- **Yearly need:** 70,000, which is 14 in each of 5,000 bearings.
- **What it does:** rolls between two hardened raceways and carries radial load; its ends pass on thrust, 11.5 kN over the whole set.
- **Raceways:** 84.08 mm across inside and 132.14 mm outside, with 0.06 mm of diametral clearance in all.
- **End guides:** flat faces 36.06 mm apart, at ±18.03 mm from the middle of the roller's length; 0.06 mm of end play is wanted.
- **Guide roots:** from 0.5 mm inside the outer raceway's radius outward, the faces stand up to 0.1 mm proud. The roller must not touch there.
- **Outer raceway ends:** ±16.9 mm from the middle.
- **Neighbours:** 14 rollers fill the circle and rub on each other at 0.8 m/s.
- **Worst load:** 121 kN on one roller at standstill, with the shaft tilted by up to 2 minutes of arc.
- **Conditions:** oil, −20 to 100 °C.

Half the difference of the raceways is 24.03 mm; taking off half the clearance gives a 24 mm roller. The guides and their play give 36 mm of length. 24 × 36 is a standard roller size.

A plain cylinder would press hardest at its edges, and more so when tilted. The middle 16 mm is therefore straight, and a logarithmic curve takes over for 10 mm at each end. It has dropped 0.06 mm where the corner begins. The tilt moves that point by 17 × 0.00058 = 0.01 mm, well within the drop.

R1 corners keep clear of the proud guide roots. The ends are flat, to bear on the flat guides.

Contact load and rubbing both ask for a hard, smooth surface: 100Cr6 at 61 HRC, ground and superfinished. At 70,000 a year a closed heading die pays, so the blank is cold-pressed from annealed wire with its corners larger than R1, as grinding the flank and ends cuts them down to 1 mm. The shape has no undercut that would hold it in the die.

CAD program (FreeCAD, mm):

```python
"""Roller."""

import FreeCAD as App
import Part
from FreeCAD import Vector
from math import atan, cos, log, log10, pi, sin

ROLLER_D, ROLLER_L = 24, 36  # DIN 5402-1
ROLLER_CORNER = 1
CROWN, CROWN_L = 0.11, 10  # logarithmic end zones against edge stress, 0.06 deep where the corner begins


def crown_tilt(u):
    """Angle of the flank to the roller's axis at share u of the end zone."""
    return atan(CROWN * 1.8 * u / (log(10) * (1 - 0.9 * u**2) * CROWN_L))


def crown(end, steps=20):
    """(radius, 0, height) points of a roller's end zone, from the straight middle to share end."""
    shares = [end * k / steps for k in range(steps + 1)]
    return [Vector(ROLLER_D / 2 + CROWN * log10(1 - 0.9 * u**2), 0, ROLLER_L / 2 - CROWN_L * (1 - u)) for u in shares]


def spline(points):
    """Edge of a smooth curve through the points."""
    curve = Part.BSplineCurve()
    curve.interpolate(points)
    return curve.toShape()


# share of the end zone where the corner runs tangentially into the flank
end = 1 - ROLLER_CORNER / CROWN_L
for _ in range(10):
    end = 1 - ROLLER_CORNER * (1 - sin(crown_tilt(end))) / CROWN_L

flank = crown(end)
lower_flank = [Vector(p.x, 0, -p.z) for p in reversed(flank)]

tilt = crown_tilt(end)
corner_r = flank[-1].x - ROLLER_CORNER * cos(tilt)  # centre of the corner's arc
corner_h = ROLLER_L / 2 - ROLLER_CORNER
middle = (tilt + pi / 2) / 2
arc_r = corner_r + ROLLER_CORNER * cos(middle)
arc_h = corner_h + ROLLER_CORNER * sin(middle)

bottom = Vector(0, 0, -ROLLER_L / 2)
bottom_rim = Vector(corner_r, 0, -ROLLER_L / 2)
top_rim = Vector(corner_r, 0, ROLLER_L / 2)
top = Vector(0, 0, ROLLER_L / 2)

profile = Part.Wire([
    Part.LineSegment(bottom, bottom_rim).toShape(),
    Part.Arc(bottom_rim, Vector(arc_r, 0, -arc_h), lower_flank[0]).toShape(),
    spline(lower_flank),
    Part.LineSegment(lower_flank[-1], flank[0]).toShape(),
    spline(flank),
    Part.Arc(flank[-1], Vector(arc_r, 0, arc_h), top_rim).toShape(),
    Part.LineSegment(top_rim, top).toShape(),
    Part.LineSegment(top, bottom).toShape(),
])
roller = Part.Face(profile).revolve(Vector(0, 0, 0), Vector(0, 0, 1), 360)

result = roller
Part.show(result)
```
